This part closes the rear of a camera housing and anchors the screw drive that raises it. 100 a year.

Heights are from the camera's axis, depths backward from the housing's rim.
- Rim: 62 wide, heights −38 to 69; O-ring; M3 threads at ±27, heights −34 and 65.
- Lead screw, height 52: 8 x 22 x 7 thrust bearing from depth 22, 12 x 22 x 7 seal behind it; a 14 mm coupling in front. Thrust 1.5 kN forward.
- Its nut comes to depth 42.9 and needs a stop 0.5 further on.
- Two 8 mm guide rods, ±22, height 52; up to 300 N sideways each.
- Threads to the rear: socket M16 x 1.5 (18, 21), gland M12 x 1.5 (−19, 26), M5 x 0.5 sensor (−22, 42), valves M8 x 1 (±19, −4).
- To the front: motor tray, M3 at ±14, height 38.
- Folded, the hull stands at depth 8 below height −16.

Air at 1.5 bar inside, water outside.

Below, the hull leaves only 8 mm, so the lower half is a 6 mm lid. From height 8 upward there is room, and the block is 36 mm deep there. One milled aluminium piece therefore serves as lid, bearing housing and rod anchor, with no joint between them to seal.

Bearing and seal share a 22 mm bore made from behind. The thrust rests on a shoulder that narrows to 17 mm: 1,500 N / 153 mm² = 10 MPa. A second 22 mm bore from the front makes room for the coupling. Round the screw a 30 mm boss runs on to depth 42.4 and is the nut's stop.

The rods stand in reamed seats 12 mm deep, with 7 mm of metal to the bearing's bore. Socket, gland and sensor have blind threads, each with a narrower hole onward for its wires. The upper lid screws sit at the bottom of 30 mm deep holes, so that only 6 mm is clamped there, as at the lower ones.

CAD program (CadQuery, mm):

```python
"""Lift block. x is the robot's left, y runs backward, z is up from the camera's axis. The housing's rim is at y = -42, so depth is y + 42."""

import math
import cadquery as cq

SIDES = (1, -1)  # left, right
PITCH = {3: 0.5}
CLEARANCE = {3: 3.4}
SUNK_HEAD = 2.24  # ISO 10642: head over thread
LEAD_IN = 0.4
DRILL_POINT = 140
WALL_T = 5
CHANNEL_Y, CHANNEL_Z = (-156, 174), (24, 74)
ROOF_Z = CHANNEL_Z[1] - WALL_T
SCREW_Z = 52
GUIDE_X = 22
GUIDE_D = 8
GUIDE_Y = (-18, 121)
STOP_BOSS = (30, 0.4)  # diameter and face of the boss that stops its nut 0.5 past the folded end
SENSOR_AT = (-22, 42)
B708 = (8, 22, 7)
THRUST_Y = -20
BOX_X, BOX_Y, BOX_Z = 31, (CHANNEL_Y[0], -42), (-38, ROOF_Z)
LID_T, BLOCK_END, BLOCK_Z = 6, -6, 8
TOP_SOCKET_AT, TOP_GLAND_AT, TOP_VALVE_AT = (18, 21), (-19, 26), (19, -4)


def front(y):
    """A plane that looks forward; its x and y are the robot's x and z."""
    return cq.Workplane("XZ", origin=(0, y, 0))


def back(y):
    """A plane that looks backward; its x and y are the robot's -x and z."""
    return cq.Workplane(cq.Plane(origin=(0, y, 0), xDir=(-1, 0, 0), normal=(0, 1, 0)))


def panel(y, z0, z1, thickness, radius):
    """A plate as wide as the box, from y backward."""
    return (
        front(y)
        .center(0, (z0 + z1) / 2)
        .rect(2 * BOX_X, z1 - z0)
        .extrude(-thickness)
        .edges("|Y")
        .fillet(radius)
    )


def tapped(at, y, out, m, length, pitch):
    """A blind tapped hole with its mouth at y; out is 1 if it opens backward, -1 if forward. length: what the screw enters by."""
    core = m - pitch
    depth = length + 1.5 * pitch + 0.05
    drilled_to = depth + 1.5 * pitch + 0.1
    tip = drilled_to + core / 2 / math.tan(math.radians(DRILL_POINT / 2))
    return (
        cq.Workplane("XY")
        .polyline([
            (0, 0),
            (m / 2, 0),
            (m / 2, -out * depth),
            (core / 2, -out * depth),
            (core / 2, -out * drilled_to),
            (0, -out * tip),
        ])
        .close()
        .revolve(360, (0, 0, 0), (0, 1, 0))
        .translate((at[0], y, at[1]))
    )


GLAND_THREAD, LEAD_SOCKET_THREAD = (12, 1.5), (16, 1.5)
VALVE_THREAD = (8, 1)
LID_SCREWS = [(s * (BOX_X - 4), z) for s in SIDES for z in (BOX_Z[0] + 4, BOX_Z[1] - 4)]
GUIDES = [(s * GUIDE_X, SCREW_Z) for s in SIDES]
SCREW_AXIS = [(0, SCREW_Z)]
SENSOR_THREAD = (5, 0.5)
SENSOR_DEPTH = 24
TRAY_SCREWS = [(s * 14, 38) for s in SIDES]
BLOCK_L, TOP_VALVES = BLOCK_END - BOX_Y[1], [(s * TOP_VALVE_AT[0], TOP_VALVE_AT[1]) for s in SIDES]


def make_lift_block():
    block = panel(BOX_Y[1], *BOX_Z, LID_T, 4).union(panel(BOX_Y[1], BLOCK_Z, BOX_Z[1], BLOCK_L, 4))
    boss = front(STOP_BOSS[1]).pushPoints(SCREW_AXIS).circle(STOP_BOSS[0] / 2).extrude(STOP_BOSS[1] - BLOCK_END)
    block = block.union(boss)

    # lid screws: sunk below the block, deep in it above
    block = (
        block.copyWorkplane(back(BOX_Y[1] + LID_T))
        .pushPoints(LID_SCREWS[0::2])
        .cskHole(CLEARANCE[3], SUNK_HEAD * 3, 90)
        .copyWorkplane(back(BLOCK_END))
        .pushPoints(LID_SCREWS[1::2])
        .cboreHole(CLEARANCE[3], 6, BLOCK_L - LID_T)
    )

    # bearing seats on both sides of the thrust web, and the guides
    block = (
        block.copyWorkplane(back(STOP_BOSS[1]))
        .pushPoints(SCREW_AXIS)
        .cskHole(B708[1], B708[1] + 2 * LEAD_IN, 90, STOP_BOSS[1] - THRUST_Y)
        .copyWorkplane(back(THRUST_Y))
        .pushPoints(SCREW_AXIS)
        .hole(17, 4)
        .copyWorkplane(front(BOX_Y[1]))
        .pushPoints(SCREW_AXIS)
        .hole(22, THRUST_Y - 3 - BOX_Y[1])
        .copyWorkplane(back(BLOCK_END))
        .pushPoints(GUIDES)
        .cskHole(GUIDE_D, GUIDE_D + 2 * LEAD_IN, 90, BLOCK_END - GUIDE_Y[0])
    )

    # lead socket, gland and sensor: a thread from behind, a way through from the front
    for at, (m, pitch), length, way, way_depth in (
        (TOP_SOCKET_AT, LEAD_SOCKET_THREAD, 8, 12, BLOCK_L - 10),
        (TOP_GLAND_AT, GLAND_THREAD, 8, 8, BLOCK_L - 10),
        (SENSOR_AT, SENSOR_THREAD, SENSOR_DEPTH, 3.5, BLOCK_L - SENSOR_DEPTH),
    ):
        block = (
            block.cut(tapped(at, BLOCK_END, 1, m, length, pitch))
            .copyWorkplane(front(BOX_Y[1]))
            .pushPoints([at])
            .hole(way, way_depth)
        )

    block = block.copyWorkplane(front(BOX_Y[1])).pushPoints(TOP_VALVES).hole(VALVE_THREAD[0], LID_T)
    for at in TRAY_SCREWS:
        block = block.cut(tapped(at, BOX_Y[1], -1, 3, 6, PITCH[3]))
    return block


result = make_lift_block()
```
